- Top of a robot's button box. It holds an emergency stop and three push buttons in a row, and takes the slap when the stop is hit.
- Datum: centre of the rim plane, z up.
- Lower half: rim 166 × 73 mm with 6 mm corners; at x = ±76.5, y = ±30, spigots up to 5.8 mm across and 1 high, with pilot holes for 2.9 × 13 tapping screws that want 8 mm of bite. Screw heads are 5.5 mm.
- Switches: 22 mm type to IEC 60947-5-1, for 22.3 mm holes; bezels 29.5 across; nuts 26 across flats and 4 thick; 12 mm of thread; 32 mm deep behind the outer face. The lower half gives them 10 mm below the rim.
- Indoor bench use; 1,500 a year.

The slap sets the top's thickness. It is 3.5 mm where the walls are 2.5, which makes it (3.5 / 2.5)³ = 2.7 times as stiff; the slap itself is still to be tested. With the 4 mm nut, that uses 7.5 of the switches' 12 mm of thread.

The lid is injection moulded in ABS, with 1° of draft on walls and corner blocks, 0.6° in the screw wells, and the four holes formed in the mould. They stand 33 mm apart. The nuts measure 30 mm over their corners, so 3 mm stays between them and each can be turned.

At 28 mm deep, the lid lets the switches hang 4 mm below the rim, inside the room allowed. Corner blocks have sockets from 6.1 to 5.9 mm that drop over the spigots. Wells from above leave 5 mm under each screw head, so a 13 mm screw bites 8 mm below.

CAD program (FreeCAD, mm):

```python
"""Box lid."""

import math
import FreeCAD as App
import Part
from FreeCAD import Vector

BOX_SIZE, BOX_SPLIT, BOX_HEIGHT, BOX_CORNER, BOX_WALL, BOX_DRAFT = (166, 73), 40, 68, 6, 2.5, 1
BOX_SCREWS, BOX_POST, BOX_WELL = (153, 60), 10, 6
BOX_FILLET = BOX_WALL / 2  # inside corners
LID_TOP = 3.5  # bears a slap on the emergency stop
BUTTON_PITCH = 33
BUTTON_HOLE = 22.3


def plug_of(place, *points):
    """A round body about the place's z, through (diameter, z) points."""
    profile = [Vector(0, 0, points[0][1]), *[Vector(d / 2, 0, z) for d, z in points], Vector(0, 0, points[-1][1])]
    face = Part.Face(Part.makePolygon(profile + profile[:1]))
    return face.revolve(Vector(0, 0, 0), Vector(0, 0, 1), 360).translated(place)


def corners(size, z=0):
    return [Vector(x * size[0] / 2, y * size[1] / 2, z) for x in (-1, 1) for y in (-1, 1)]


def box_lean(depth):
    return depth * math.tan(math.radians(BOX_DRAFT))


def rectangle(length, width, z):
    x, y = length / 2, width / 2
    return Part.makePolygon([Vector(-x, -y, z), Vector(x, -y, z), Vector(x, y, z), Vector(-x, y, z), Vector(-x, -y, z)])


def rounded_rectangle(length, width, radius, z):
    x, y = length / 2 - radius, width / 2 - radius
    centres = [Vector(x, y, z), Vector(-x, y, z), Vector(-x, -y, z), Vector(x, -y, z)]
    arcs = [Part.makeCircle(radius, c, Vector(0, 0, 1), 90 * k, 90 * k + 90) for k, c in enumerate(centres)]
    edges = []
    for k, arc in enumerate(arcs):
        following = arcs[(k + 1) % 4]
        edges += [arc, Part.makeLine(arc.Vertexes[-1].Point, following.Vertexes[0].Point)]
    return Part.Wire(edges)


def box_outside(depth):
    lean = box_lean(depth)
    bottom = rounded_rectangle(*BOX_SIZE, BOX_CORNER, 0)
    top = rounded_rectangle(*[size - 2 * lean for size in BOX_SIZE], BOX_CORNER - lean, depth)
    outside = Part.makeLoft([bottom, top], True, True)
    return outside.makeFillet(1.5, [e for e in outside.Edges if e.CenterOfMass.z > depth - 0.01])


def box_room(depth, floor=BOX_WALL):
    height = depth - floor
    inside = [size - 2 * BOX_WALL for size in BOX_SIZE]
    top = [size - 2 * box_lean(height) for size in inside]
    room = Part.makeLoft([rectangle(*inside, 0), rectangle(*top, height)], True, True)

    lean = box_lean(depth)
    post = Part.makeLoft([
        rounded_rectangle(2 * BOX_POST, 2 * BOX_POST, BOX_POST / 2, 0),
        rounded_rectangle(2 * (BOX_POST + lean), 2 * (BOX_POST + lean), BOX_POST / 2 + lean, depth),
    ], True, True)
    room = room.cut([post.translated(place) for place in corners([size + BOX_POST for size in BOX_SCREWS])])

    rounded = []
    for edge in room.Edges:
        centre = edge.CenterOfMass
        on_walls = abs(centre.x) > inside[0] / 2 - 0.5 or abs(centre.y) > inside[1] / 2 - 0.5
        if centre.z > height - 0.01 or (centre.z > 0.01 and on_walls):
            rounded.append(edge)
    return room.makeFillet(BOX_FILLET, rounded)


def box_wells(depth, floor):
    return [plug_of(place, (BOX_WELL, floor), (BOX_WELL + box_lean(depth - floor) * 1.2, depth)) for place in corners(BOX_SCREWS)]


def button_places():
    return [Vector(BUTTON_PITCH * (k - 1.5), 0, 0) for k in range(4)]


def lid_pins():
    return [plug_of(place, (6.1, 0), (5.9, 1.2), (3.3, 1.2), (3.2, 5)) for place in corners(BOX_SCREWS)]


def make_box_lid():
    depth = BOX_HEIGHT - BOX_SPLIT
    lid = box_outside(depth)
    lid = lid.cut([box_room(depth, LID_TOP), *box_wells(depth, 5), *lid_pins()])
    return lid.cut([Part.makeCylinder(BUTTON_HOLE / 2, depth, place) for place in button_places()])


result = make_box_lid()
Part.show(result)
```
